The encoder on the back of a robot's large servo motors needs a cover that keeps out spatter and water (IP54) and stands a knock from a tool. The motor's rear face is an octagon 173 mm across flats, with four M4 threads on a 160 mm circle, opposite its slanting sides. The encoder is 62 mm across and 40 high. Its socket faces sideways, midway between two of the threads, 54 mm from the axis and 29 above the face, and the plug's 19 mm coupling passes through a grommet made for a 22 mm hole. A foam gasket 1.5 mm thick lies on the face and should be squeezed to 1 mm, no more. Three go on each robot, 4,500 a year.

At 4,500 a year a mould pays, and one moulding can combine skirt, dome, plug housing and screw bosses. Glass-filled PA6 is tough enough for knocks and warm motors.

Walls are 2.5 mm. The top edges of the skirt and plug housing are rounded 1.25 mm inside and 3.75 outside, so the wall stays even round them and doesn't sink. The skirt and the plug housing have 2° of draft.

The octagonal skirt is 174 mm across and 11 high. An 88 mm dome, 48 high, leaves 6.5 mm over the encoder. A box on one side reaches 60 mm from the axis, just past the socket, and has the 22 mm hole at the socket's height.

Under each screw boss a 7 mm foot stands 1 mm below the rim. The screws pull the feet onto the motor, so the foam is squeezed to 1 mm and no more, as long as the feet aren't crushed. Each foot bears on only 20 mm² round its hole. At 0.5 N m an M4 screw pulls with about 625 N, which is 32 MPa and safe; at the 3 N m usual in steel it would be 190 MPa, too much for the plastic. Tighten them to 0.5 N m. Four small bulges stand round the dome.

The model, in CadQuery:

```python
"""Main encoder cap. z = 0 is its rim, 1 mm above the motor's rear face."""

import math
import cadquery as cq


def polar(r, angle):
    return r * math.cos(math.radians(angle)), r * math.sin(math.radians(angle))


def circle_of(r, count, first=0):
    return [polar(r, first + 360 * k / count) for k in range(count)]


MAIN_FRAME = 174
CAP_WALL, CAP_SKIRT, CAP_HIGH, CAP_DOME, CAP_BOX, CAP_DRAFT = 2.5, 11, 48, 88, (60, 20), 2
CAP_ROUND, CAP_BOSS_ROUND = CAP_WALL / 2, 1  # inside corners between walls, with one wall more outside; roots of the screw bosses
CAP_GAP = 1
CAP_FOOT_D = 7
CAP_SCREW_HOLE = [(0, -CAP_GAP), (2.45, -CAP_GAP), (2.25, CAP_SKIRT), (0, CAP_SKIRT)]
CAP_HOLE = 22
CAP_HOLE_Z = 28


def oblong(x0, x1, width, r):
    """A rounded rectangle along x, ready to extrude."""
    sketch = cq.Sketch().rect(x1 - x0, width).vertices().fillet(r)
    return cq.Workplane("XY", origin=((x0 + x1) / 2, 0, 0)).placeSketch(sketch)


def turned(profile, r):
    """A profile (r, z) revolved about z, its upper outside corners rounded."""
    sketch = cq.Sketch().polygon(profile + profile[:1]).vertices("not (<X or <Y)").fillet(r)
    return cq.Workplane("XZ").placeSketch(sketch).revolve(360, (0, 0, 0), (0, 1, 0))


def octagon(across, r):
    points = circle_of(across / 2 / math.cos(math.pi / 8), 8, 22.5)
    return cq.Sketch().polygon(points + points[:1]).vertices().fillet(r)


def new_edges(body, *parts):
    """The edges of body where its parts meet, which none of the parts had."""
    old = cq.Compound.makeCompound([edge for part in parts for edge in part.edges().vals()])
    return body.edges().filter(lambda e: cq.Vertex.makeVertex(*e.positionAt(0.5).toTuple()).distance(old) > 1e-3)


def cap_form(frame, wall=0):
    """The encoder cap's outside, or with wall its inside."""
    (reach, half), corner = CAP_BOX, CAP_ROUND + CAP_WALL - wall
    skirt = (
        cq.Workplane("XY")
        .placeSketch(octagon(frame - 2 * wall, 8 - wall))
        .extrude(CAP_SKIRT - wall, taper=CAP_DRAFT)
        .faces(">Z").edges().fillet(corner)
    )
    dome = turned(
        [
            (0, 0),
            (CAP_DOME / 2 + 2 - wall, 0),
            (CAP_DOME / 2 - wall, CAP_HIGH - 9 - wall / 2),
            (CAP_DOME / 2 - 10 - wall / 2, CAP_HIGH - wall),
            (0, CAP_HIGH - wall),
        ],
        6 - wall,
    )
    bulges = (
        oblong(10, reach - wall, 2 * (half - wall), 6 - wall)
        .extrude(CAP_HIGH - 3 - wall, taper=CAP_DRAFT)
        .faces(">Z").edges().fillet(corner)
    )
    bulge = turned([(0, 0), (9 - wall, 0), (8 - wall, 31 - wall), (0, 31 - wall)], corner)
    for angle in range(45, 360, 90):
        bulges = bulges.union(
            bulge.rotate((0, 0, 0), (0, 0, 1), angle + 180).translate((*polar(CAP_DOME / 2, angle), 0))
        )
    form = dome.union(bulges).union(skirt)
    return new_edges(form, dome, bulges, skirt).fillet(CAP_ROUND + wall)


def cap_room(frame):
    room = cap_form(frame, CAP_WALL)
    boss = oblong(frame / 2 - 11.5, frame / 2 + 6, 9, 4).extrude(CAP_SKIRT, taper=-1)
    for angle in range(45, 360, 90):
        turned_boss = boss.rotate((0, 0, 0), (0, 0, 1), angle)
        notched = room.cut(turned_boss)
        room = new_edges(notched, room, turned_boss).fillet(CAP_BOSS_ROUND)
    return room


def make_encoder_cap(frame):
    spots = circle_of(frame / 2 - 7, 4, 45)
    feet = (
        cq.Workplane("XY", origin=(0, 0, -CAP_GAP))
        .pushPoints(spots)
        .circle(CAP_FOOT_D / 2)
        .extrude(CAP_GAP)
    )
    cap = cap_form(frame).cut(cap_room(frame)).union(feet)
    screw_hole = cq.Workplane("XZ").polyline(CAP_SCREW_HOLE).close().revolve(360, (0, 0, 0), (0, 1, 0))
    for x, y in spots:
        cap = cap.cut(screw_hole.translate((x, y, 0)))
    cable_hole = (
        cq.Workplane("YZ", origin=(CAP_DOME / 2, 0, CAP_HOLE_Z))
        .circle(CAP_HOLE / 2)
        .extrude(CAP_BOX[0] - CAP_DOME / 2)
    )
    return cap.cut(cable_hole)


result = make_encoder_cap(MAIN_FRAME)
```
